A sitter's back leans on this cross-piece, the middle one of three in a dining chair's back. It spans two posts whose inner faces are 328 mm apart at its mid-height, and its ends go 16 mm deep into a slot in each. The slots are 12 mm wide, 31 mm high and 16.5 mm deep, with 4 mm corner radii, and they lie in line with each other. Allow for a rearward push of 450 N at the middle. The front should be hollowed by 15 to 20 mm to suit a back, with no sharp edge to lean on. Indoor use; 20,000 a year.

A hollow of 15 to 20 mm in a piece this thin decides the process. Sawn from solid, the grain would run out across the section, so I steam-bend moulded beech strip. The bow is 18 mm, and its blends into the straight ends have a 60 mm radius, five times the thickness, which steamed beech takes without cracking if a metal strap backs it.

The ends enter the slots at full section. They are 11.9 × 30.9 mm, which leaves 0.1 mm for glue, and their 4 mm edge radius matches the slots. There are no shoulders: the slots are 0.5 mm deeper than the ends, so the slat never decides how far apart the posts stand.

The upper edge arches by 17 mm, which puts the most wood where the bending is greatest. There, 450 × 328 / 4 = 36,900 N·mm acts on about 1,070 mm³, or 34 MPa, about a third of what breaks beech.

The model, in FreeCAD:

```python
"""Middle slat."""

import math
import FreeCAD as App
import Part
from FreeCAD import Vector

SEAT_TOP = 456
SEAT_T = 20
APRON_H = 44
APRON_Z = SEAT_TOP - SEAT_T - APRON_H / 2
POST_X, POST_Y, POST_T, POST_D = 157.5, 369, 30, 39  # POST_X, POST_Y: the middle of the front face, at APRON_Z
TOE, SPLAY = 15, 2  # each post is turned to face the sitter, and leans outward
POST_UPPER, POST_LOWER, POST_REAR = (25, 1850), (-90, 1600), (-40, 2400)  # where each sweep starts, and its radius
SLAT_T, SLAT_R, SLAT_BOW = 12, 4, 18
SLATS = {"top": (435, 13, 49, 20), "middle": (301, 9, 31, 17), "bottom": (175, 5, 31, 16)}  # height on the post, lean, end height, arch
TENON = 16  # each end goes into its post at full section
BOW_END, ARCH_END = (10, 60), (7, 30)  # how far from a post the steam-bent bow and the arch meet the straight end, and their blends
PLAY = 0.1  # off the slats, for glue


def sweep_at(height, start, radius):
    """How far a swept face has left the upright."""
    return radius - math.sqrt(radius ** 2 - (height - start) ** 2)


def post_front(height):
    return sweep_at(height, *POST_UPPER) if height > POST_UPPER[0] else sweep_at(min(height, POST_LOWER[0]), *POST_LOWER)


def post_rear(height):
    return POST_D + sweep_at(height, *POST_REAR)


def post_inside(height):
    """The middle of the right post's inner face."""
    middle = Vector(-POST_T / 2, (post_front(height) + post_rear(height)) / 2, height)
    return POST.multVec(middle)


POST = App.Placement(
    Vector(POST_X, POST_Y, APRON_Z),
    App.Rotation(Vector(0, 0, 1), -TOE) * App.Rotation(Vector(0, 1, 0), SPLAY),
)


def slat_line(name, rise, run, blend, base=0, offset=0):
    """Points of a bow or an arch from end to end of a slat, which runs out straight into the posts."""
    face = post_inside(SLATS[name][0]).x
    radius = ((face - run) ** 2 + rise ** 2) / (2 * rise)
    center = base + rise - radius
    angle = math.acos((radius - rise + blend) / (radius + blend))
    blend_x = (radius + blend) * math.sin(angle)
    r, b = radius + offset, blend - offset
    right = [
        (face + TENON, base + offset),
        (blend_x, base + offset),
        (blend_x - b * math.sin(angle / 2), base + blend - b * math.cos(angle / 2)),
        (r * math.sin(angle), center + r * math.cos(angle)),
    ]
    return [(-x, y) for x, y in right] + [(0, base + rise + offset)] + right[::-1]


def draw_line(points):
    """Straight end, blend, arc, blend, straight end."""
    p0, p1, p2, p3, p4, p5, p6, p7, p8 = points
    return [
        Part.LineSegment(p0, p1).toShape(),
        Part.Arc(p1, p2, p3).toShape(),
        Part.Arc(p3, p4, p5).toShape(),
        Part.Arc(p5, p6, p7).toShape(),
        Part.LineSegment(p7, p8).toShape(),
    ]


def slat_bow(name, offset):
    return slat_line(name, SLAT_BOW, *BOW_END, offset=offset)


def slat_arch(name):
    _, _, end, arch = SLATS[name]
    return slat_line(name, arch, *ARCH_END, base=(end - PLAY) / 2)


def runs_along(edge):
    """Whether an edge runs along the slat, not across it."""
    middle = (edge.FirstParameter + edge.LastParameter) / 2
    return abs(edge.tangentAt(middle).x) > 0.5


name = "middle"

_, _, end, arch = SLATS[name]
depth, height = SLAT_BOW + SLAT_T, end + arch
half = (end - PLAY) / 2
top = [Vector(x, -depth, z) for x, z in slat_arch(name)]
front, back = (
    [Vector(x, y, -height) for x, y in slat_bow(name, side * (SLAT_T - PLAY) / 2)]
    for side in (-1, 1)
)

bottom = Part.makePolygon([
    top[-1],
    Vector(top[-1].x, -depth, -half),
    Vector(top[0].x, -depth, -half),
    top[0],
])
elevation = Part.Face(Part.Wire(draw_line(top) + bottom.Edges)).extrude(Vector(0, 2 * depth, 0))

outline = (
    draw_line(front)
    + [Part.LineSegment(front[-1], back[-1]).toShape()]
    + draw_line(back[::-1])
    + [Part.LineSegment(back[0], front[0]).toShape()]
)
plan = Part.Face(Part.Wire(outline)).extrude(Vector(0, 0, 2 * height))

slat = elevation.common(plan)
result = slat.makeFillet(SLAT_R, [e for e in slat.Edges if runs_along(e)])
Part.show(result)
```
